A 42 mm corrugated conduit climbs along the outside of a robot arm, from its foot to the tool. As the joints turn, it must slide lengthwise to share out its slack. Design the guide that leads it past a link; there are four on each arm, so 400 a year.

The guide stands on a round machined pad, 20 mm across, with one M6 thread 13 mm deep in its middle. The conduit passes roughly parallel to the pad's face, but enters and leaves at changing angles, and its ribs must not catch. Side loads are those of the conduit's own weight and stiffness. Coolant and fine chips are about.

Sliding without catching decides the bore. It is 44 mm at the waist, 2 mm more than the conduit, and opens in one smooth arc to 48 mm at both ends, so at the mouths a rib meets a curve and not an edge, whichever way the conduit leans.

PA12 slides well on plastic and bears coolant. The eye is printed from powder, which forms the double flare without a split mould, and is tumbled because the raw printed face is rough.

The ring is 24 mm long and 54 mm outside, which leaves 5 mm of wall at the waist and 3 mm at the mouths. Two lugs stand at its sides.

One M6 screw holds the 19 mm foot on its pad. Its seat lies 6 mm above the pad, so with its washer it ends 13.6 mm up, and the bore's waist is at 15. That leaves 1.4 mm over the head's middle, but the bore flares, and over the head's rim, 4.4 mm along the conduit, 1.1 mm is left, which is to be checked on the first ones. A seat at 7 mm would leave only 0.14 mm there. A washer may be 0.2 mm thicker than its 1.6, so the head could then stand out into the bore and catch a rib. The driver goes in through a 13 mm hole in the crown.

The part in CadQuery (millimetres):

```python
"""Conduit guide. The conduit slides through it, so every joint can draw on the loops at the base and the wrist."""

import cadquery as cq

CLEAR = {3: 3.4, 4: 4.5, 5: 5.5, 6: 6.6, 8: 9, 10: 11, 12: 13.5}
WASHER = {4: (9, 4.3, 0.8), 6: (12, 6.4, 1.6), 10: (20, 10.5, 2)}
PAD_D = 20
PAD_SCREW = 6
CONDUIT_D = 42
CLAMP_W = 24
CLAMP_LIFT = 37
CLAMP_SEAT = 6  # keeps the screw's head clear of the flared bore
CLAMP_LUG = 16
GUIDE_PLAY, GUIDE_FLARE = 2, 2


def rod(diameter, z0, z1):
    """A cylinder from z0 to z1."""
    return cq.Workplane("XY", origin=(0, 0, z0)).circle(diameter / 2).extrude(z1 - z0)


def conduit_eye(bore):
    """The conduit runs along x. The hole in the crown lets the driver through."""
    lugs = (
        cq.Workplane("XY", origin=(0, 0, CLAMP_LIFT))
        .box(CLAMP_W, CONDUIT_D + 34, CLAMP_LUG)
        .edges("|X")
        .fillet(1)
    )
    return (
        cq.Workplane("YZ", origin=(0, 0, CLAMP_LIFT))
        .circle(CONDUIT_D / 2 + 6)
        .extrude(CLAMP_W / 2, both=True)
        .union(lugs)
        .union(rod(PAD_D - 1, 0, CLAMP_LIFT))
        .cut(bore)
        .cut(rod(WASHER[PAD_SCREW][0] + 1, CLAMP_SEAT, 2 * CLAMP_LIFT))
        .cut(rod(CLEAR[PAD_SCREW], 0, CLAMP_SEAT))
    )


waist, half = CONDUIT_D / 2 + GUIDE_PLAY / 2, CLAMP_W / 2
bore = (
    cq.Workplane("XZ", origin=(0, 0, CLAMP_LIFT))
    .moveTo(-half, 0)
    .lineTo(-half, waist + GUIDE_FLARE)
    .threePointArc((0, waist), (half, waist + GUIDE_FLARE))
    .lineTo(half, 0)
    .close()
    .revolve(360, (0, 0, 0), (1, 0, 0))
)

result = conduit_eye(bore)
```
